- Forms the end of a welding torch's neck and carries the insulated gas nozzle.
- Datum: the holder's rear end, on the nozzle's axis.
- Neck: stainless tube, 16 mm outside and 12 mm inside. It ends 14 mm in front of the datum and is joined for good.
- An insulated copper tube, 11.6 mm across, runs on through the middle.
- Nozzle insulator: a brass insert with an M16 × 1 inside thread, from 18 to 30 mm. Its 23 mm rim seats at 18 mm.
- The nozzle's tip is 84 mm from the datum. A knock there reaches about 15 N before the torch gives way.
- Hot, with spatter; the insulator is changed now and then.
- 300 a year.

One end is joined for good and the other is unscrewed in service, both close to the arc. Silver solder holds on brass and stainless alike, and a cut thread in brass comes loose again after heat. So I turn it from C360 and nickel plate it against spatter.

The rear socket is 16.1 mm wide and 14 mm deep, a gap that solder fills, over about 700 mm². The neck's end stops on a step to 12 mm, the neck's own bore, which clears the insulated tube by 0.2 mm all round.

The body is 23 mm across, flush with the insulator's rim, so spatter finds no ledge. Its front face at 18 mm is the rim's seat. From there a relief of 14.6 mm lets the M16 × 1 thread run home. That is the weakest section, with 1.3 mm of wall: 15 N at 64 mm stresses it by about 6 MPa. The thread ends at 29.5 mm, inside the insert.

The model, in CadQuery:

```python
"""Nozzle holder."""

import cadquery as cq

LEAD = 0.5
NECK_D = 16
NECK_WALL = 2
NECK_SOCKET = 14
INSULATOR_END = 30
HOLDER_THREAD = (16, 1)
NOZZLE_D = 23
NOZZLE_Z = (18, 56, 84)

flange_r = NOZZLE_D / 2
relief_r = (HOLDER_THREAD[0] - 1.4) / 2
thread_r = HOLDER_THREAD[0] / 2
socket_r = (NECK_D + 0.1) / 2
bore_r = NECK_D / 2 - NECK_WALL
shoulder = NOZZLE_Z[0]
top = INSULATOR_END - LEAD

# Once round the half section, with a chamfer on each square outside corner.
section = [
    (flange_r - LEAD, 0),
    (flange_r, LEAD),
    (flange_r, shoulder - LEAD),
    (flange_r - LEAD, shoulder),
    (relief_r, shoulder),
    (relief_r, 20.5),
    (thread_r, 20.5),
    (thread_r, top - LEAD),
    (thread_r - LEAD, top),
    (bore_r + LEAD, top),
    (bore_r, top - LEAD),
    (bore_r, NECK_SOCKET + LEAD),
    (bore_r + LEAD, NECK_SOCKET),
    (socket_r, NECK_SOCKET),
    (socket_r, LEAD),
    (socket_r + LEAD, 0),
]

result = cq.Workplane("XZ").polyline(section).close().revolve(360, (0, 0), (0, 1))
```
